200 a year of a finger that holds a disc's rim with two rollers. Origin: the pivot of its jaw, in the disc's plane; x along the jaw, y outward. Sizes in mm.

- Jaw: a bar 8 wide, centred on y 0, ending at x 27.5, with its near face at z 4.8. 6-32 threads at x 11.36 and 22.54. The finger must point true without adjustment.
- The body's nose is at x 4.4; jaw and finger swing 3° inward and 14° outward.
- Disc: diameter 100, 0.5 to 3 thick, centre at x 88.4, y -13.8 when gripped. Only rollers may touch it.
- Rollers: diameter 16, width 5.7, axles 56.8 from the disc's centre. Each turns on a sleeve 5.98 long, clamped by a countersunk M3 x 12 screw.
- Open, the rollers clear the rim by 10.
- Load: 17 N outward at the outer roller, 38 N at worst.
- Light, for a fast-turning wrist.

The finger has to run outward from the jaw and then follow the disc. I mill it from 12 mm aluminium bar as a root, a slant and a tip, 10.5 mm wide beyond the root. The tip points 8.8° inward of the jaw.

The rollers sit 65 mm apart, one in the slant and one at the tip. At 14° the inner one, the nearer, clears the rim by 12.6 mm.

Slots 6 mm wide leave 3 mm cheeks, which the axle screw pulls onto the sleeve. At the inner axle about 80 mm³ of section modulus remains, so 38 N at 65 mm gives 31 MPa.

A rebate 1.2 mm deep takes the jaw. Its shoulder lies against the jaw's side and aims the finger, and the two screws only clamp.

The thinnest disc would run 0.56 mm from the tip's inner face. A relief 2 mm deep, as wide as the roller slot, brings the gap to about 1.2 mm. Screw heads sink into counterbores and countersinks.

The model, in CadQuery:

```python
"""Finger. Origin on the jaw's pivot; x runs along the tip here, 8.8° inward of the brief's x along the jaw."""

import math
import cadquery as cq

LEAD = 0.3  # lead-in chamfer
M3 = (3, 0.5, 2.5)
UNC6_CLEAR = 3.65
WEB = 9.5
SLOT_W = 6.45
JAW_Z = (WEB + SLOT_W) / 2
JAW_W, JAW_T, JAW_L = 8, 6.35, 27.5
JAW_DOWEL_X, JAW_SCREW_PITCH = 16.95, 11.18
JAW_SCREWS = [(JAW_DOWEL_X + s * JAW_SCREW_PITCH / 2, 0) for s in (-1, 1)]
FINGER_T, SKEW = 12, 8.8  # the tip points inward of the jaw by SKEW
ROOT_X, ROOT_L, ROOT_Y, KNEE_Y = 6.7, 20, -1.9, 13.1
SLANT, FINGER_W = 43, 10.5
TIP_X, TIP_Y = 110.6, 50.5
KNEE_X = ROOT_X + ROOT_L
RISE = math.tan(math.radians(SLANT))
OUTER_Y = KNEE_Y - ROOT_L * RISE + FINGER_W / math.cos(math.radians(SLANT))
FINGER_OUTLINE = [  # x, y, corner radius
    (ROOT_X, ROOT_Y, 0.5), (ROOT_X, OUTER_Y, 2), (ROOT_X + (TIP_Y + FINGER_W - OUTER_Y) / RISE, TIP_Y + FINGER_W, 14),
    (TIP_X, TIP_Y + FINGER_W, 0.5), (TIP_X, TIP_Y, 0.5), (KNEE_X + (TIP_Y - KNEE_Y) / RISE, TIP_Y, 3),
    (KNEE_X, KNEE_Y, 3), (KNEE_X, ROOT_Y, 0.5)]
SLANT_FRAME = cq.Location((KNEE_X, KNEE_Y, 0), (0, 0, 1), SLANT)  # x runs along the slant's inner face
JAW_FRAME = cq.Location((0, 0, 0), (0, 0, 1), SKEW)
MID_ALONG, MID_INSET, TIP_INSET = 28.3, 3.7, 3.3
AXLES = [(SLANT_FRAME * cq.Location((MID_ALONG, MID_INSET, 0))).toTuple()[0][:2],
         (TIP_X - TIP_INSET, TIP_Y + TIP_INSET)]
FINGER_SCREWS = [(JAW_FRAME * cq.Location((x, y, 0))).toTuple()[0][:2] for x, y in JAW_SCREWS]
REBATE_Z, REBATE_Y = JAW_Z - JAW_T / 2, JAW_W / 2  # its shoulder lies against the jaw's side, and aims the finger
ROLLER_SLOT, MID_SLOT_L, TIP_SLOT_L = 6, 26, 15
RIM_RELIEF_L, RIM_RELIEF_DEPTH = 29, 2  # clears the rim of the disc
FINGER_CBORE = 6.3
FINGER_CBORE_DEPTH = 4.2
AXLE_CLEAR = 3.2
AXLE_CSK = 6.2


def from_below(points):
    """The points as seen on the underside, where y runs the other way."""
    return [(x, -y) for x, y in points]


finger = cq.Workplane("XY").polyline([c[:2] for c in FINGER_OUTLINE]).close().extrude(FINGER_T / 2, both=True)
for x, y, radius in FINGER_OUTLINE:
    finger = finger.edges("|Z").edges(cq.selectors.NearestToPointSelector((x, y, 0))).fillet(radius)

rebate = (  # rebate for the jaw
    cq.Workplane("XY")
    .box(2 * JAW_L, 2 * JAW_W, FINGER_T, centered=False)
    .translate((0, REBATE_Y - 2 * JAW_W, REBATE_Z))
    .rotate((0, 0, 0), (0, 0, 1), SKEW)
)
finger = finger.cut(rebate)

# both planes face into the finger
slant_face = cq.Plane(SLANT_FRAME * cq.Location((MID_ALONG, 0, 0), (1, 0, 0), -90))
tip_face = cq.Plane(origin=(TIP_X, TIP_Y, 0), xDir=(1, 0, 0), normal=(0, 1, 0))
for face, length, depth in ((slant_face, MID_SLOT_L, FINGER_W + 1), (tip_face, 2 * TIP_SLOT_L, FINGER_W + 1),
                            (tip_face, 2 * RIM_RELIEF_L, RIM_RELIEF_DEPTH)):
    # roller slots, and the relief beside the tip slot
    slot = cq.Workplane(face).slot2D(length, ROLLER_SLOT).extrude(depth)
    lead_in = cq.Workplane(face).slot2D(length + 2 * LEAD, ROLLER_SLOT + 2 * LEAD).extrude(LEAD, taper=45)
    finger = finger.cut(slot).cut(lead_in)

underside = cq.Workplane(cq.Plane(origin=(0, 0, -FINGER_T / 2), xDir=(1, 0, 0), normal=(0, 0, -1)))
finger = (
    finger.copyWorkplane(underside)
    .pushPoints(from_below(FINGER_SCREWS))
    .cboreHole(UNC6_CLEAR, FINGER_CBORE, FINGER_CBORE_DEPTH, FINGER_T)
    .pushPoints(from_below(AXLES))
    .cskHole(AXLE_CLEAR, AXLE_CSK, 90, FINGER_T / 2)
    .pushPoints(from_below(AXLES))
    .hole(M3[0])
)

result = finger
```
